A laser sensor on a truck's cabinet measures how far the mast has moved out, and it needs something on the mast to aim at. The part is screwed to the upright side face of the mast carriage, which has two M6 threads, one 18 mm above and one 18 mm below a datum point. The sensor's two beams run parallel to that face, 9 mm outside it, at 27 mm above and 5 mm below the datum, and must meet a flat surface square to them at every distance from 400 to 950 mm. There is 100 mm of free width outside the face. Quantity: 100 a year.

The part carries no load but its own 0.2 kg. It has to be flat, square to the beams and wide enough to catch them. A single bend in 3 mm DC01 does that: one leg on the carriage, the other standing out as the target.

The target leg reaches 64 mm from the mounting face, 55 mm beyond the beams, which allows for a sensor aimed slightly outwards. At 70 mm high, centred on the datum, it leaves 8 mm above the upper beam. The tightest margin is sideways: the beams land only 3 mm outside the bend, which is 0.18 degrees at 950 mm. So the sensor's yaw has to be set at full reach, and its pitch too, as the upper beam passes 4 mm above a screw head.

The inside bend radius is 3 mm, so the flat starts 6 mm from the mounting face and the beams land on it. The fixing leg is 45 mm long with two 6.6 mm holes. Screw heads 10 mm across stay 4 mm below the upper beam and 8 mm below the lower one.

CAD program (CadQuery, mm):

```python
"""Target plate. The mounting face is x = 0, the sensor lies toward +y, and z is up.
The datum, midway between the two threads, is at y = 558, z = 337."""

import cadquery as cq

SKIN = 3
TARGET_AT = (530, 337)
CLEAR = {3: 3.4, 4: 4.5, 5: 5.5, 6: 6.6, 8: 9, 10: 11, 12: 13.5, 16: 17.5}

y, z = TARGET_AT
bend = 2 * SKIN  # outside radius

plate = (
    cq.Workplane("XY", origin=(0, 0, z - 35))
    .moveTo(0, y + 45)
    .lineTo(0, y + bend)
    .tangentArcPoint((bend, y), relative=False)
    .lineTo(64, y)
    .lineTo(64, y + SKIN)
    .lineTo(bend, y + SKIN)
    .tangentArcPoint((SKIN, y + bend), relative=False)
    .lineTo(SKIN, y + 45)
    .close()
    .extrude(70)
)

holes = (
    cq.Workplane("YZ")
    .pushPoints([(y + 28, z - 18), (y + 28, z + 18)])
    .circle(CLEAR[6] / 2)
    .extrude(SKIN)
)

result = plate.cut(holes)
```
